The rear right corner of a clear animal chair needs stiffening where its side wall meets its back wall. Both are 9.5 mm polycarbonate. Above 342 mm the side wall narrows to a strip 61 mm wide, which carries the neck restraint.

Heights are from the seat plate. Horizontal distances are from the outside corner of the two walls.

- Side wall: M4 threads 39 mm forward, at 105, 199, 265, 350, 425 and 500.
- Back wall: M4 threads 25 mm inward, at 105, 245, 395 and 505. It runs from 83 to 523. Two flat bars cross the back outside all else, on the screws at 395 and 505.
- On the side wall, a foot bracket reaches up to 63.5, and a washer of the restraint comes down to 528. A slot begins 51.5 mm forward.

The animal can push the restraint sideways with 100 N on this side, at 557 mm. The chair is hosed and disinfected. Two a year.

Left alone, the strip is too soft. Over the 215 mm from its root to the restraint, 100 N would bend it by 100 x 215³ / (3 x 2,300 x 4,360) = 33 mm. Metal has to back it.

An aluminium angle round the outside of the corner ties both walls together and leaves the inside smooth. Stock of 50.8 x 50.8 x 3.18 mm has 79,000 mm⁴ and about thirty times the plastic's modulus. The same push stresses it by 21.5 N m / 2,145 mm³ = 10 MPa. Its leg covers 47.6 mm of the side wall, so it holds the screw line and stops short of the slot.

It is 440 mm long, as tall as the back wall, and clears the bracket below and the washer above. It is sawn, then drilled 4.5 mm for the ten wall screws. Three spare holes share the side row.

The part in CadQuery (millimetres):

```python
"""Right upright."""

import cadquery as cq

CLEAR = {2.5: 2.9, 3: 3.4, 4: 4.5, 5: 5.5, 6: 6.6, 8: 9}
CHAIR_X = 105
CHAIR_BACK = -17
ANGLE_T = 3.18
UPRIGHT, UPRIGHT_Z, UPRIGHT_SCREW_Y = 50.8, (538, 978), -56
UPRIGHT_SCREWS, UPRIGHT_SPARES = (560, 654, 720, 805, 880, 955), (578, 684, 843)
BACK_SCREW_X = 80
BACK_SCREWS = (560, 700)
BACK_BARS = (850, 960)


def angle_section(w, h, t):
    """An L with its outer corner at the origin."""
    return cq.Workplane("XY").polyline([(0, 0), (w, 0), (w, t), (t, t), (t, h), (0, h)]).close()


BACK_H = UPRIGHT_Z[1] - UPRIGHT_Z[0]
UPRIGHT_CORNER = (CHAIR_X + ANGLE_T, CHAIR_BACK + ANGLE_T)


def make_right_upright():
    """The back leg lies along x, the side leg along -y.

    The origin is the angle's outer corner at its lower end, 83 above the seat plate and 3.18 outside both walls.
    The heights listed at the top are from the floor, where the seat plate's top is at 455.
    """
    upright = angle_section(UPRIGHT, UPRIGHT, ANGLE_T).extrude(BACK_H).rotate((0, 0, 0), (0, 0, 1), -90)
    side_holes = (
        cq.Workplane("YZ")
        .pushPoints([(UPRIGHT_SCREW_Y - UPRIGHT_CORNER[1], z - UPRIGHT_Z[0]) for z in UPRIGHT_SCREWS + UPRIGHT_SPARES])
        .circle(CLEAR[4] / 2)
        .extrude(ANGLE_T)
    )
    back_holes = (
        cq.Workplane("XZ")
        .pushPoints([(UPRIGHT_CORNER[0] - BACK_SCREW_X, z - UPRIGHT_Z[0]) for z in BACK_SCREWS + BACK_BARS])
        .circle(CLEAR[4] / 2)
        .extrude(ANGLE_T)
    )
    return upright.cut(side_holes).cut(back_holes)


result = make_right_upright()
```
